To change a cutter on a small router, the user turns the collet nut with one spanner while another holds the spindle. This one is for the nut.

- Nut: 19 mm across its round, with six flats 17 mm apart. The flats run 7 mm up from its lower face.
- Tightened by hand to about 8 N m.
- Clamps and a vice on the table may leave only 40° of swing.
- It lies loose among the machine's accessories and is used several times a day.
- It must not round off the nut's corners.
- 1,500 a year.

The flats are 7 mm high, so a flat spanner 3 mm thick fits with room to spare, and its whole outline can be laser-cut from sheet.

The jaw is 17.15 mm wide. Its flat faces run well past the nut's outer corners, so the corners bear on flat steel. The throat is round, close to the nut's own 9.5 mm radius. The jaw is turned 15° to the handle, so flipping the spanner finds a new grip every 30°, inside the 40° of swing.

It is about 105 mm long; held 85 mm from the nut, 8 N m takes 94 N of pull.

The root of the jaw is the weak section, 6.3 x 3 mm. At 8 N m each jaw takes about 940 N, on one of them 8.8 mm out, which gives about 410 MPa. Untreated C45 yields at about 340 MPa, so the blank is hardened after cutting and tempered to 32–37 HRC, then tumbled and zinc-plated. That lifts the yield to at least 700 MPa; left harder, the jaw could turn brittle in the plating bath and snap under the pull.

CAD program (CadQuery, mm):

```python
"""Spanner 17."""

import math
import cadquery as cq

SPANNER_T, SPANNER_PLAY, JAW_ANGLE, JAW_TIP, JAW_THROAT = 3, 0.15, 15, 1, 3  # the throat's bottom lies JAW_THROAT behind the head's middle
SPANNER_17 = (17, 30, 14, 104, 12)


def spanner(jaw, head, reach, length, handle):
    """The jaw opens toward -x, turned by JAW_ANGLE; its flat faces reach well past the corners of a nut that lies in the throat."""
    gap, radius = jaw + SPANNER_PLAY, head / 2
    root, tip = JAW_THROAT - gap / 2 * math.tan(math.radians(30)), gap / 2 + 2 * JAW_TIP
    diagonal = radius * math.sqrt(0.5)
    throat = (
        cq.Workplane("XY")
        .moveTo(root, -gap / 2)
        .threePointArc((JAW_THROAT, 0), (root, gap / 2))
        .lineTo(-head, gap / 2)
        .lineTo(-head, -gap / 2)
        .close()
        .extrude(SPANNER_T)
    )
    jaws = (
        cq.Workplane("XY")
        .moveTo(radius, 0)
        .threePointArc((diagonal, diagonal), (0, radius))
        .tangentArcPoint((JAW_TIP - reach, tip), relative=False)
        .lineTo(-reach - JAW_TIP, gap / 2)
        .lineTo(-reach - JAW_TIP, 0)
        .close()
        .extrude(SPANNER_T)
        .mirror("XZ", union=True)
        .cut(throat)
    )
    jaws = jaws.edges("|Z").edges("<X").fillet(JAW_TIP / 2)
    root_corners = cq.selectors.BoxSelector((root - 0.1, -gap / 2 - 0.1, 0), (root + 0.1, gap / 2 + 0.1, SPANNER_T))
    jaws = jaws.edges("|Z").edges(root_corners).fillet(SPANNER_T / 2)

    shank = (
        cq.Workplane("XY")
        .pushPoints([(length / 2 - radius / 2 + JAW_THROAT, 0)])
        .slot2D(length - radius - 2 * JAW_THROAT, handle)
        .extrude(SPANNER_T)
    )
    neck = cq.selectors.BoxSelector((radius / 2, -handle, 0), (radius, handle, SPANNER_T))
    return (
        jaws.rotate((0, 0, 0), (0, 0, 1), JAW_ANGLE)
        .union(shank)
        .edges("|Z")
        .edges(neck)
        .fillet(handle)
    )


result = spanner(*SPANNER_17)
```
